A panel is wanted for the low front of a surgical cart's cabinet, flush with the gently curved panels around it. Heights are from the floor, widths from the middle. Below it, a skirt ends at 163 mm. At the sides, panels begin on lines that run from ±129 mm at 163 mm to ±141 mm at 344 mm. Above it, a shield ends at 275 mm, and its lower corners are rounded with 66 mm radius up to those side lines. The seams should be about 1.4 mm. Two plastic blocks, fixed to the frame, meet the panel's inside at ±55 mm, 230 to 245 mm high. It is wiped with disinfectant, is bumped by feet and beds, and shows no fasteners. 300 a year.

The neighbours draw the outline, so what is left is how to fill it cleanly. I mould the panel in ABS with a 4.2 mm wall, which takes knocks without ribs that could show as sink marks. The blocks are of the same plastic and are glued to the inside, which keeps the front free of screws.

Each edge stands 0.7 mm back from its line, half a seam. From there the edges lean 1° inward toward the back, so the panel leaves its mould toward the front and the seams are tightest where they are seen.

Beside the shield's round corners the panel rises in two horns. Followed all the way up, they would run out to a feather that breaks. I end them square at 313 mm, where they are still about 3 mm wide. By itself, this leaves a hole above each tip: it is 6 mm wide where the seam should be 1.4 mm, and narrows to a seam only at 337 mm. A longer horn can't close it, because it needs a seam on both its sides. So I ask the side panels' designer for a tooth on each that fills it, about 4 mm wide at its foot at 314.4 mm, which follows the shield's corner 1.4 mm away and runs out into the side panel's edge at 337 mm. My horns end a seam below these teeth. Without the teeth, the holes stay.

CAD program (CadQuery, mm):

```python
"""Lower front panel."""

import math
import cadquery as cq

SEAM_Z = 1025


def smooth(rows, x):
    """The row at x, on curves that pass through the given rows and never overshoot them."""
    k = min(max(sum(r[0] <= x for r in rows) - 1, 0), len(rows) - 2)
    rate = lambda i, c: (rows[i + 1][c] - rows[i][c]) / (rows[i + 1][0] - rows[i][0])

    def slope(i, c):
        p, q = rate(max(i - 1, 0), c), rate(min(i, len(rows) - 2), c)
        return 2 * p * q / (p + q) if p * q > 0 else 0

    h = rows[k + 1][0] - rows[k][0]
    t = (x - rows[k][0]) / h
    return [(1 + 2 * t) * (1 - t) ** 2 * rows[k][c] + t * (1 - t) ** 2 * h * slope(k, c) + t * t * (3 - 2 * t) * rows[k + 1][c] + t * t * (t - 1) * h * slope(k + 1, c) for c in range(1, len(rows[0]))]


def fair(point, t):
    """The fair curve (a cubic B-spline) that follows the corners point(0), point(1), ... at t."""
    k = math.floor(t)
    f = t - k
    weights = ((1 - f) ** 3, 3 * f**3 - 6 * f * f + 4, -3 * f**3 + 3 * f * f + 3 * f + 1, f**3)
    corners = [point(k + i - 1) for i in range(4)]
    return tuple(sum(w * c[n] for w, c in zip(weights, corners)) / 6 for n in range(len(corners[0])))


def ring(points):
    return cq.Wire.assembleEdges([cq.Edge.makeSpline(points, periodic=True, parameters=list(range(len(points) + 1)))])


NECK_R, PANEL, SEAM, DRAFT = 214, 4.2, 0.7, math.tan(math.radians(1))  # the neck's radius, the wall, half a seam
WALLS = [(-10, 256, -205, 570, 100, 58), (40, 267, -252, 590, 112, 58), (110, 274, -272, 606, 120, 58), (190, 279, -279, 618, 124, 58), (290, 276, -280, 616, 134, 58),
         (400, 268, -280, 594, 142, 55), (510, 262, -279, 577, 136, 52), (620, 257, -277, 577, 120, 52)]
BROW = (251, -268, 579, 104, 52)
TOP = [(800, 14, 852, 895), (805, 15, 856, 897), (822, 18, 866, 899), (845, 22, 880, 901), (868, 23, 890, 903), (886, 18, 900, 907), (903, 12, 912, 915), (927, 10, 934, 936), (950, 12, 958, 952),
       (970, 16, 980, 958), (976, 18, 989, 960), (979, 18, 991, 961), (981, 18, 992, 962), (984, 18, 994, 963), (986, 18, 997, 964), (986, 18, 997, 964)]
# TOP rows hold the brow's height, its reach, the crown and the neck's foot
TOP = [(brow, reach, crown, foot) for brow, reach, crown, foot in TOP]
STATIONS = len(TOP) - 1
SIDE_EDGE = [(129, 163), (141, 344)]  # where the side panels begin, seen from the front
SHIELD_FOOT = 275


def plan(w, front, rear, rf, rr):
    """Corners of the cabinet's right half, from the middle of the front to the middle of the rear."""
    return [(0, front), (0.5 * (w - rf), front + 2), (w - rf, front + 8), (w - 0.5 * rf, front + 8 + 0.13 * rf), (w - 0.13 * rf, front + 8 + 0.5 * rf), (w - 1, front + 8 + rf), (w, front + 70 + rf),
            (w, 30), (w, 190), (w, 350), (w, rear - rr - 75), (w, rear - rr - 10), (w - 0.25 * rr, rear - 10 - 0.25 * rr), (w - rr, rear - 9), (0.55 * (w - rr), rear - 2), (0, rear)]


def cabinet_corner(station, level):
    k, side = abs(station), -1 if station < 0 else 1
    if level < len(WALLS):
        z, *sizes = WALLS[max(level, 0)]
        x, y = plan(*sizes)[k]
        return side * x, y, z + 50 * min(level, 0)
    (x, y), (brow, reach, crown, foot) = plan(*BROW)[k], TOP[k]
    half, front, rear, rf, rr = BROW
    xi, yi = plan(half - reach, front + reach, rear - reach, rf, rr - reach / 2)[k]
    way = math.pi * smooth([(0, 0), (2, 0.17), (5, 0.31), (7, 0.52), (9, 0.74), (12, 0.87), (STATIONS, 1)], k)[0]
    out = lambda r: (r * math.sin(way), -r * math.cos(way))
    neck = NECK_R + 2.5
    xf, yf = out(neck + min(0.35 * (math.hypot(xi, yi) - neck), 45))
    back = max(y / rear, 0)
    rows = [(x + 3, y + 4 * back, (2 * brow + WALLS[-1][0]) / 3 - 10), (x + 0.4, y, brow - 32), (x - 0.8, y - 2 * back, brow), (xi, yi, crown), ((xi + xf) / 2, (yi + yf) / 2, (crown + foot) / 2 + 2), (xf, yf, foot),
            (*out(neck + 3), foot + 0.25 * (SEAM_Z - foot)), (*out(neck + 1), foot + 0.6 * (SEAM_Z - foot)), (*out(neck), SEAM_Z), (*out(neck - 1), SEAM_Z + 30), (*out(neck - 2), SEAM_Z + 60), (*out(neck - 3), SEAM_Z + 90)]
    x, y, z = rows[min(level - len(WALLS), len(rows) - 1)]
    return (side * x if k % STATIONS else 0), y, z


CORNERS = {(station, level): cabinet_corner(station, level) for station in range(-STATIONS, STATIONS) for level in range(-2, len(WALLS) + 14)}


def cabinet_point(u, v, depth=0):
    """The point at station u and level v, this deep under the skin."""
    corner = lambda station, level: CORNERS[(station + STATIONS) % (2 * STATIONS) - STATIONS, level]
    at = lambda u, v: cq.Vector(*fair(lambda level: fair(lambda station: corner(station, level), u), v))
    if not depth:
        return at(u, v)
    normal = (at(u + 0.01, v) - at(u - 0.01, v)).cross(at(u, v + 0.01) - at(u, v - 0.01)).normalized()
    return at(u, v) - normal * depth


def cabinet(depth=0):
    levels, rings = [k / 2 for k in range(2 * len(WALLS) + 21)], []
    for v in levels:
        points = [cabinet_point(u / 2, v, depth) for u in range(-2 * STATIONS, 2 * STATIONS)]
        rings.append(ring([cq.Vector(p.x, p.y, points[0].z) for p in points] if v in (levels[0], levels[-1]) else points))
    return cq.Workplane(obj=cq.Solid.makeLoft(rings))


def both_sides(corners):
    points = [*corners, *((-x, y) for x, y in reversed(corners))]
    return cq.Sketch().polygon([*points, points[0]])


def shield_outline(more):
    (x, z) = SIDE_EDGE[1]
    return both_sides([(x - 4.5 + more, SHIELD_FOOT - more), (x + more, z)]).vertices("<Y").fillet(66 + more).reset()


def panel_outline(less):
    (x, z), (top_x, top_z) = SIDE_EDGE
    tip = SHIELD_FOOT + 38
    return both_sides([(x - less, z + less), (x - less + (top_x - x) * (tip - z) / (top_z - z), tip - less + SEAM)])


def front_drafted(edge, front=-282, deep=66):
    """A prism from the front whose outline keeps half a seam back, and further with the draft."""
    return (
        cq.Workplane("XZ", origin=(0, front, 0))
        .placeSketch(edge(SEAM), edge(SEAM + deep * DRAFT).moved(cq.Location(cq.Vector(0, 0, -deep))))
        .loft(ruled=True)
    )


result = (
    cabinet()
    .intersect(front_drafted(panel_outline))
    .cut(cabinet(PANEL))
    .cut(front_drafted(shield_outline))
)
```
